A conveyor's tail axle has to slide lengthwise to tension the belt. This part holds one end of it and runs in the side plate: 200 a year. Datum: the axle's axis and the side plate's outer face.

- The side plate is 3 mm thick, with a window 74 mm long and 36.6 mm high, corners 3 mm in radius, centred in height on the axis. The axle needs 30 mm of travel.
- The axle steps from 20 to 16 mm diameter 0.1 mm outside the plate's inner face. The 16 mm tail is turned 0.04 mm under size, for a sliding fit, and ends 17.6 mm outside the outer face. A plate 32 mm in diameter with an M8 screw pulls it up from outside.
- An M8 jack screw pushes along the plate, 10 mm outside its face and level with the axis. It meets the part 28 mm behind the axis.

Belt pull is 925 N at each end. The part moves only when the belt is adjusted.

The window is the slideway, so the part is a block with a tongue. The tongue is 44 mm long, which leaves the 30 mm of travel, and 36 mm high, which leaves 0.6 mm of play. Its 4 mm corners clear the window's 3 mm ones.

The tongue is 3.5 mm deep, more than the plate's thickness. When the screw pulls the axle's step against it, the block's body stands 0.6 mm off the plate and still slides.

The body is 56 x 56 x 18 mm. It overlaps the window by almost 10 mm above and below, puts the jack screw close to the middle of its thickness, and ends 1 mm beyond the axle's tail, so the end plate clamps the block.

6061-T6 is milled quickly and is strong enough: 925 N on 20.5 mm of the 16 mm tail averages 2.8 MPa. Tongue, outline and bore are cut in one set-up.

The model, in FreeCAD:

```python
"""Take-up block. Carries an end of the idler's axle; the tongue slides in the side plate's window.

Origin: on the axle's axis, at the body's inner face, 0.6 mm outside the side plate's outer face; z points outward.
"""

import FreeCAD as App
import Part
from FreeCAD import Vector

BLOCK = 56
BLOCK_T = 18
BLOCK_R = 3
TONGUE_L, TONGUE_H, TONGUE_T, TONGUE_R = 44, 36, 3.5, 4
IDLER_TAIL = 16


def rounded(length, width, height, radius, z):
    """A block centred on the z axis, from z up, with its upright edges rounded."""
    box = Part.makeBox(length, width, height, Vector(-length / 2, -width / 2, z))
    upright = [e for e in box.Edges if e.BoundBox.ZLength > height / 2]
    return box.makeFillet(radius, upright)


body = rounded(BLOCK, BLOCK, BLOCK_T, BLOCK_R, 0)
tongue = rounded(TONGUE_L, TONGUE_H, TONGUE_T, TONGUE_R, -TONGUE_T)
hole = Part.makeCylinder(IDLER_TAIL / 2, 2 * BLOCK_T, Vector(0, 0, -BLOCK_T))

result = body.fuse(tongue).removeSplitter().cut(hole)
Part.show(result)
```
